- Shuts the rear of a robot's roll-joint case, where moving leads lie in a round room, and lets a turning pipe pass.
- Datum: the joint axis; x and z across the case's rear face, in mm.
- Case face: from x = −88 to 85, with its corners cut off except the one at −x, −z; below z = −18 the −x flank is milled back to −85. The room is 158 in diameter, with a pocket toward the square corner that reaches x = −78, z = −73.
- M4 threads: (±33, 81), (±79, 35), (±79, −31), (37, −80), (−31, −81), (−70, −80).
- A rubber gasket, 0.4 thick when clamped, lies between.
- Pipe: 52 outside, turning 190° each way at up to 430°/s. It gets a lip seal 52 × 72 × 5.
- IP67: no water may enter.
- 3,000 a year.

The cover must stay flat between its screws, or the gasket leaks. The widest gap between screws is 68 mm and the narrowest land beside the room is 85 − 79 = 6 mm, at the case's milled flank, so thin sheet would be a risk. I use 6 mm 6061-T6 plate, milled to outline. A flat plate needs no casting tool.

The outline follows the case: three corners cut off and one left square, with 6 mm radii, so the gasket is covered all round. Cover and gasket overhang the case's milled flanks by 1 mm; that strip does not seal.

The lip seal is pressed into a 72 mm bore. Around it the outer face steps down by 0.5 mm at 100 mm diameter and by another 0.5 mm at 88 mm. That leaves exactly 5 mm of plate at the bore, and the 5 mm seal sits flush on both sides. The bore is cut in the same clamping as the nine 4.5 mm screw holes, so the seal is centred on the pipe to within the screws' play of 0.25 mm.

Paint protects the outside.

The model, in build123d:

```python
"""Rear cover. Y is the joint axis and points away from the case, whose rear face is at y = -86."""

import math
from typing import NamedTuple
from build123d import *

LEAD_IN = 0.5
GLAND = (1.6, 2.8)
CHANNEL_WIDTH = 3  # of a milled groove for an O-ring
GASKET_GAP = 0.4
POINT = 140
CLEAR = {2.5: 2.9, 3: 3.4, 4: 4.5, 5: 5.5, 6: 6.6, 8: 9, 10: 11, 12: 13.5, 16: 18}


class Side(NamedTuple):
    """A flat face of a piece. Places on it are (y, z), (x, z) or (x, y); out is 1 if the plane's normal leaves the metal."""

    plane: Plane
    out: int = 1

    def at(self, u=0, v=0, up=0):
        return Plane(self.plane.from_local_coords((u, v, self.out * up)), self.plane.x_dir, self.plane.z_dir * self.out)

    def up(self, height):
        return Side(self.plane.offset(self.out * height), self.out)


def side(way, at=0):
    """The face that looks along "+X", "-Y" and so on, at that coordinate."""
    sign = 1 if way[0] == "+" else -1
    return {"X": Side(Plane.YZ.offset(at), sign), "Y": Side(Plane.XZ.offset(-at), -sign), "Z": Side(Plane.XY.offset(at), sign)}[way[1]]


def rectangle(u0, u1, v0, v1, radius=0):
    return [(u0, v0, radius), (u1, v0, radius), (u1, v1, radius), (u0, v1, radius)]


def outline(corners, inset=0):
    """A face with corners (u, v) or (u, v, radius), its edges moved inward by inset."""
    points = [Vector(c[0], c[1]) for c in corners]
    turn = math.copysign(1, sum(p.cross(q).Z for p, q in zip(points, points[1:] + points[:1])))
    arcs = []
    for k, corner in enumerate(corners):
        into, onto = (points[k] - points[k - 1]).normalized(), (points[(k + 1) % len(points)] - points[k]).normalized()
        inward = (Vector(-into.Y, into.X) + Vector(-onto.Y, onto.X)) * turn
        tip = points[k] + inward * (inset / (1 + into.dot(onto)))
        radius = max(corner[2] - inset * math.copysign(1, into.cross(onto).Z * turn), 1) if corner[2:] and corner[2] else 0
        half = math.acos(max(-1, min(1, into.dot(onto)))) / 2
        run = radius * math.tan(half)
        arcs.append((tip - into * run, tip + (onto - into).normalized() * radius * (1 / math.cos(half) - 1), tip + onto * run) if radius else (tip,))
    edges = []
    for arc, after in zip(arcs, arcs[1:] + arcs[:1]):
        if len(arc) == 3:
            edges.append(Edge.make_three_point_arc(*arc))
        if (after[0] - arc[-1]).length > 1e-6:
            edges.append(Edge.make_line(arc[-1], after[0]))
    return Face(Wire(edges))


def prism(face, corners, height):
    """The outline, raised square off a face."""
    return Solid.extrude(face.plane * outline(corners), face.at().z_dir * height)


def spun(profile, place=Plane.XY):
    """The solid of a profile of corners (radius, height) or (radius, height, round) about the Z of a plane."""
    return Solid.revolve(place * (Plane.XZ * outline(profile)), 360, Axis(place.origin, place.z_dir))


class Facing(NamedTuple):
    """A face milled flat; the cutter may run past the outline."""

    face: Side
    corners: list
    stock: float


class Pocket(NamedTuple):
    """A floor with walls; the cutter stays within the outline."""

    face: Side
    corners: list
    stock: float


class Wall(NamedTuple):
    """An upright face, milled with the rim of a side cutter."""

    face: Side
    corners: list
    stock: float


class Bore(NamedTuple):
    """Round and flat-bottomed. fit: a seat, with a lead-in. opening: the hole that is there before. stock: metal over the face."""

    face: Side
    at: list
    diameter: float
    depth: float
    fit: bool = False
    opening: float = 0
    stock: float = 0


class Drill(NamedTuple):
    """A drilled hole; it ends in the drill's point unless it goes through."""

    face: Side
    at: list
    diameter: float
    depth: float
    through: bool = True
    ream: bool = False
    angle: float = POINT


class Groove(NamedTuple):
    """A wider part of a bore, from the face down by its width; a side cutter reaches it through the opening."""

    face: Side
    at: list
    diameter: float
    width: float
    opening: float


class Channel(NamedTuple):
    """The groove of an O-ring in a flat face, along an outline."""

    face: Side
    corners: list


def tip(diameter, angle=POINT):
    return diameter / 2 / math.tan(math.radians(angle / 2))


def removed(feature):
    """The solids that a feature takes away."""
    if isinstance(feature, (Facing, Pocket, Wall)):
        return [prism(*feature)]
    if isinstance(feature, Channel):
        strip = Face(outline(feature.corners, -CHANNEL_WIDTH / 2).outer_wire(), [outline(feature.corners, CHANNEL_WIDTH / 2).outer_wire()])
        return [Solid.extrude(feature.face.plane * strip, feature.face.at().z_dir * -GLAND[0])]
    if isinstance(feature, Groove):
        profile = rectangle(0, feature.diameter / 2, -feature.width, 0)
    elif isinstance(feature, Bore):
        r, mouth = feature.diameter / 2, LEAD_IN * (feature.fit and not feature.stock)
        profile = [(0, -feature.depth), (r, -feature.depth), *([(r, -mouth), (r + mouth, 0), (0, 0)] if mouth else [(r, feature.stock), (0, feature.stock)])]
    elif isinstance(feature, Drill):
        r = feature.diameter / 2
        profile = [(0, -feature.depth - tip(2 * r, feature.angle) * (not feature.through)), (r, -feature.depth), (r, 0), (0, 0)]
    else:
        r, core, drilled = feature.size / 2, feature.core / 2, feature.depth + 2 * feature.pitch
        floor = [(0, -feature.depth)] if feature.through else [(0, -drilled - feature.point), (core, -drilled), (core, -feature.depth)]
        profile = [*floor, (r, -feature.depth), (r, 0), (0, 0)]
    return [spun(profile, feature.face.at(*spot)) for spot in feature.at]


def machine(*features):
    """Cuts the features, in order, from the piece that is being built."""
    for feature in features:
        add(removed(feature), mode=Mode.SUBTRACT, clean=False)


CASE_REAR = -86
REAR_COVER_SCREWS = [(33, 81), (-33, 81), (79, 35), (-79, 35), (79, -31), (-79, -31), (37, -80), (-31, -81), (-70, -80)]
PIPE = 52
REAR_COVER, PIPE_SEAL, REAR_COVER_SEAT = 6, (PIPE, 72, 5), CASE_REAR + GASKET_GAP
REAR_COVER_FACE = side("+Y", REAR_COVER_SEAT + REAR_COVER)
REAR_COVER_OUTLINE = [(43, -87, 6), (86, -33, 6), (86, 38, 6), (37, 88, 6), (-37, 88, 6), (-86, 38, 6), (-86, -87, 6)]
REAR_COVER_BEHIND = [
    Bore(REAR_COVER_FACE, [(0, 0)], 100, 0.5),
    Bore(REAR_COVER_FACE.up(-0.5), [(0, 0)], 88, 0.5),
    Bore(REAR_COVER_FACE.up(-1), [(0, 0)], PIPE_SEAL[1], REAR_COVER - 1, True),
    Drill(REAR_COVER_FACE, REAR_COVER_SCREWS, CLEAR[4], REAR_COVER),
]


def up(height):
    return Pos(0, 0, height)


with BuildPart() as part:
    add(prism(side("+Y", REAR_COVER_SEAT), REAR_COVER_OUTLINE, REAR_COVER))
    machine(*REAR_COVER_BEHIND)

result = part.part
```
